A small gear motor stands shaft down on a robot's gripper platform and turns a spool that winds three tendons. This piece carries the motor over the spool. Ten a year.

Datum: the motor's face is z = 0, its shaft the axis.
- Motor: face 12 × 10 mm, 4 mm boss, two M1.6 × 3 screws from below at y = ±4.5, heads 1.3 mm high, threads 1.5 mm deep.
- Platform: three spokes, 3.4 mm wide, at 30°, 150° and 270°, with upper faces at z = −2.5. They are 5.1, 8.5 and 6 mm deep here. Glue is allowed.
- Spool: 13 mm across, z = −3.2 to −12.5.
- Tendons leave at 90°, 210° and 330°, up to 2.5 mm to the right of those lines seen outward, at z = −4 to −5.
- A 2 mm screw stands out of the spool to radius 9 at z = −9.1. It sweeps from 30° to 128°, and a key must reach it anywhere there.
- Torque 0.07 N m; the motor stays warm for minutes.
- Room: 25 mm across.

Everything has to pass through the wall round the spool, so the piece is an upturned cup with openings. It is printed in PETG, which stands a warm motor better than PLA, on the face that the motor seats on, so that face comes out flat.

The roof is 1.6 mm thick: the 3 mm screws bite 1.4 mm into the motor, and their heads clear the spool by 0.3 mm. Inside, 14 mm leaves 0.5 mm round the spool. The outside tapers from 19.5 mm at the top to 17.5 mm at the foot.

Three slots, 3.9 mm wide, straddle the spokes. They carry the torque as about 0.07/0.0084/3 = 2.8 N on each spoke, so the glue need not do it alone. Three windows, 3 × 4 mm and set 2 mm aside, pass the tendons. From 0° to 150° the wall ends at z = −7.6, which leaves the screw in the open all along its way.

The model, in OpenSCAD:

```openscad
// Motor mount. An upturned cup that straddles the platform's spokes; its top on z = 0.
//
// LOWER_TOP, MOUNT_TOP and SET_WAY_TOP are heights in the platform, whose own zero lies 6 mm below the motor's face.

$fn = 96;
eps = 0.01;

LEGS = [90, 210, 330];  // where the tendons leave; the spokes lie midway between
SIDE_PLAY = 0.25;
LOWER_TOP = 3.5;
LOWER_SPOKE = 3.4;
MOUNT_TOP = 6;
MOUNT_D = 19.5;
MOUNT_FOOT_D = 17.5;
MOUNT_H = 13;
MOUNT_ROOM = 14;
MOUNT_ROOF = 1.6;
MOUNT_WINDOW = [3, 4];
MOUNT_WINDOW_ASIDE = 2;
MOTOR_PILOT = 4;
MOTOR_SCREWS = 9;
STOP_SPOKE = 150;
SET_WAY = 150;  // the arc that is kept free for the spool's set screw
SET_WAY_TOP = -1.6;  // the height where it begins

function polar(radius, angle) = radius * [cos(angle), sin(angle)];

// extrudes a profile downwards from the height top
module down(top, height) {
    translate([0, 0, top - height])
        linear_extrude(height)
            children();
}

// a strip from the axis outwards, along x
module strip(width) {
    translate([0, -width / 2])
        square([MOUNT_D, width]);
}

difference() {
    translate([0, 0, -MOUNT_H])
        cylinder(h = MOUNT_H, r1 = MOUNT_FOOT_D / 2, r2 = MOUNT_D / 2);

    down(eps, MOUNT_H) {
        circle(MOTOR_PILOT / 2 + 0.15);  // N20 face
        for (side = [-1, 1])
            translate([0, side * MOTOR_SCREWS / 2])
                circle(0.95);
    }

    down(-MOUNT_ROOF, MOUNT_H)
        circle(MOUNT_ROOM / 2);

    down(LOWER_TOP - MOUNT_TOP, MOUNT_H)
        for (leg = LEGS)
            rotate(leg + 60)
                strip(LOWER_SPOKE + 2 * SIDE_PLAY);

    // windows for the tendons
    down(LOWER_TOP - MOUNT_TOP, MOUNT_WINDOW[1])
        for (leg = LEGS)
            rotate(leg)
                translate([0, -MOUNT_WINDOW_ASIDE])
                    strip(MOUNT_WINDOW[0]);

    // the spool's set screw is in the open all along its way
    down(SET_WAY_TOP - MOUNT_TOP, MOUNT_H)
        polygon([[0, 0], for (k = [2, 1, 0]) polar(MOUNT_D, STOP_SPOKE - SET_WAY * k / 2)]);
}
```
